Four of these fasteners hold a solenoid's moving core together: iron sheets and a steel leaf between two outer plates, 13.2 mm over all, with 1.7 mm holes countersunk in both outer faces to 3.8 mm at 120 degrees. The core slides in a close plastic bore, so nothing may stand above those faces. A pull of 120 N on the core is shared by the four, and each also takes the shock of landing up to 1,200 times an hour; 400,000 are needed a year.

Each rivet sees 30 N across two shear planes, and a 1.6 mm shank gives 4 mm² for them, so about 7.5 MPa. Landing shocks are higher but leave room. The shank has 0.1 mm play in its hole, enough to thread the whole pack by hand.

Both heads are cones of 120 degrees that seat in the countersinks. They are 3.4 mm across, smaller than the 3.8 mm sinks, and finish 0.05 mm below the face, so paint or a slightly full head won't scrape the bore. The finished rivet is 13.1 mm long.

The material is soft C10C wire. One head is formed in a single blow; the other is set from the tail in the press, which a harder steel would resist. The rivet is blackened first.

The model, in OpenSCAD:

```openscad
// Plunger rivet.

$fn = 96;

SHEET = 0.5;  // the laminations: electrical steel strip, bought with insulating varnish on both faces
PLATE = 1.2;
SIDE_SHEETS = 10;
BLADE_T = 0.8;
PLUNGER_RIVET_D = 1.6;  // each shank's axis lies 1.5 d or more from every edge of the sheets, leaf and plates
SINK_D = 3.8;
SUNK_HEAD_D = 3.4;
SUNK_BY = 0.05;
SINK_ANGLE = 120;  // leaves half of the plate as a land
CORE = 2 * SIDE_SHEETS * SHEET + BLADE_T;
PLUNGER_W = CORE + 2 * PLATE;

SUNK_HEAD = [
    [0, SUNK_BY],
    [SUNK_HEAD_D / 2, SUNK_BY],
    for (d = [SUNK_HEAD_D, PLUNGER_RIVET_D])
        [d / 2, (SINK_D - d) / 2 / tan(SINK_ANGLE / 2)]
];
profile = concat(
    SUNK_HEAD,
    [for (i = [len(SUNK_HEAD) - 1 : -1 : 0]) [SUNK_HEAD[i][0], PLUNGER_W - SUNK_HEAD[i][1]]]
);

rotate_extrude()
    polygon(profile);
```
